In a flat frame for suction pads, this cross member joins two side rails whose inner faces are 900 mm apart. All bars of the frame are 30 mm high and have 8 mm slots. An M6 screw comes through each rail along the member's axis. Measured from the member's middle, one lengthwise tie butts on its outer face at 0, and two more butt on its inner face at 300 to either side. Each tie has an M6 nut inside its end, on its own axis. Four pads hang from the member and carry about 22 N of a glass panel. Their places across the frame change when the panel does. Two upright brackets clamp on top, with their screws 135 from the middle. 48 a year, dry hall.

Pads that move call for a continuous slot, so the member is a 900 mm length of standard 30 x 30 profile in 6063, sawn square. Brackets clamp in the same slots, and no welding can warp the frame.

At each end, 15 mm in, a 15 mm cross hole takes a barrel nut for the side rail's screw. This pulls the joint tight along the axis and leaves the outside free.

The ties are held by screws through the member. Their 6.6 mm holes go right through, and an 11 mm counterbore, 9 deep, lets each head down past the slot's lips on to the solid core. If it sat on the lips, it would bend them and stand 6 mm out of the face. Even sunk, it stops nuts from sliding past in its side slot; the top slot, which the pads and brackets use, stays clear of these screws. The middle hole is counterbored from the inner face and the other two from the outer one, each opposite its tie.

The part in CadQuery (millimetres):

```python
"""Middle member."""

import cadquery as cq

CLEAR = 6.6
COUNTERBORE = 11
CELL = 30
SLOT = 8
SLOT_LIP = 2.1
SLOT_ROOM = 16.5
SLOT_SHOULDER = 5.3
SLOT_DEPTH = 9
CORE_BORE = 6.8
MEMBER_L = 900
LONG_TIE_X = 300
BARREL_D = 15
BARREL_IN = 15


def profile(length):
    """Slotted profile, one cell wide and high."""
    half = [(SLOT / 2, 0), (SLOT / 2, SLOT_LIP), (SLOT_ROOM / 2, SLOT_LIP), (SLOT_ROOM / 2, SLOT_SHOULDER), (4.5, SLOT_DEPTH)]
    mouth = (
        cq.Workplane("YZ", origin=(0, 0, -CELL / 2))
        .polyline(half + [(-x, y) for x, y in reversed(half)])
        .close()
        .extrude(length / 2, both=True)
    )
    hollows = (
        cq.Workplane("YZ")
        .circle(CORE_BORE / 2)
        .rarray(CELL - 6.6, CELL - 6.6, 2, 2)
        .rect(3.4, 3.4)
        .extrude(length / 2, both=True)
    )
    body = cq.Workplane("XY").box(length, CELL, CELL).edges("|X").chamfer(0.8).cut(hollows)
    for angle in (0, 90, 180, 270):
        body = body.cut(mouth.rotate((0, 0, 0), (1, 0, 0), angle))
    return body


barrel_x = MEMBER_L / 2 - BARREL_IN
far_side = cq.Workplane("ZX", origin=(0, CELL / 2, 0))
near_side = cq.Workplane("XZ", origin=(0, -CELL / 2, 0))

result = (
    profile(MEMBER_L)
    .copyWorkplane(far_side)
    .pushPoints([(0, -barrel_x), (0, barrel_x)])
    .hole(BARREL_D)
    .copyWorkplane(near_side)
    .pushPoints([(0, 0)])
    .cboreHole(CLEAR, COUNTERBORE, SLOT_DEPTH)
    .copyWorkplane(far_side)
    .pushPoints([(0, -LONG_TIE_X), (0, LONG_TIE_X)])
    .cboreHole(CLEAR, COUNTERBORE, SLOT_DEPTH)
)
```
